We need the thumb grip for a toy transmitter's control stick, 400,000 a year, in a colour that stands out from the case.

It goes on last, after the case is closed, over an ABS stem. From the stem's shoulder upward:

- The shoulder is 6.6 mm across.
- The stem rises 11 mm and tapers from 6.0 mm at the shoulder to 5.8 mm at its top.
- The stick pivots 26 mm below the shoulder and tilts 28° each way. The case's deck lies 8 mm below the shoulder.

Children rest a thumb on top or pinch the sides, and may push sideways with 10 N. It must not come off as a small part. Keep the total height under 18 mm.

ABS takes solvent cement to the ABS stem, and colour in the plastic needs no paint. Cement holds better than a push fit against a child who pulls.

The grip is a barrel 16 mm high and 9.2 mm across at the foot. It narrows toward the top, where fingers pinch it. The foot covers the stem's shoulder and seats on it.

The bore follows the stem's taper with 0.03 mm all round for the cement. It ends 0.5 mm above the stem, so the grip seats on the shoulder and not on the stem's end. The wall is about 1.6 mm at the foot.

A dish 2.5 mm deep in the top leaves a narrow rim that a resting thumb can push against. It also keeps the solid end down to 2 mm, against 4.5 mm without it, which limits sink marks.

The model, in OpenSCAD:

```openscad
// Stick tip.
// A barrel with a dished end, cemented on the stem. Origin at the stick's pivot.

$fn = 96;

STEM_D = 6.6;
STEM_TOP = 37;
TIP_D = 9.2;
TIP_Z = 26;
TIP_H = 16;

// Points of the shallow arc from a through b to c, bulging towards +x.
function barrel_arc(a, b, c, steps = 24) =
    let (
        u = b - a,
        v = c - a,
        d = 2 * (u.x * v.y - u.y * v.x),
        centre = a + [v.y * (u * u) - u.y * (v * v), u.x * (v * v) - v.x * (u * u)] / d,
        r = norm(a - centre),
        start = atan2(a.y - centre.y, a.x - centre.x),
        end = atan2(c.y - centre.y, c.x - centre.x)
    )
    [for (i = [0 : steps])
        let (t = start + (end - start) * i / steps)
        centre + r * [cos(t), sin(t)]];

module stick_tip() {
    top = TIP_Z + TIP_H;
    bore = (STEM_D - 0.8 + 0.06) / 2;

    rotate_extrude()
        polygon(concat(
            barrel_arc([TIP_D / 2, TIP_Z], [TIP_D / 2 - 0.3, TIP_Z + 8], [3.7, top - 0.6]),
            [
                [3.2, top],
                [2.3, top],
                [1.9, top - 2.5],
                [0, top - 2.5],
                [0, STEM_TOP + 0.5],
                [bore, STEM_TOP + 0.5],
                [bore + (STEM_TOP - TIP_Z) * tan(0.5), TIP_Z]
            ]
        ));
}

stick_tip();
```
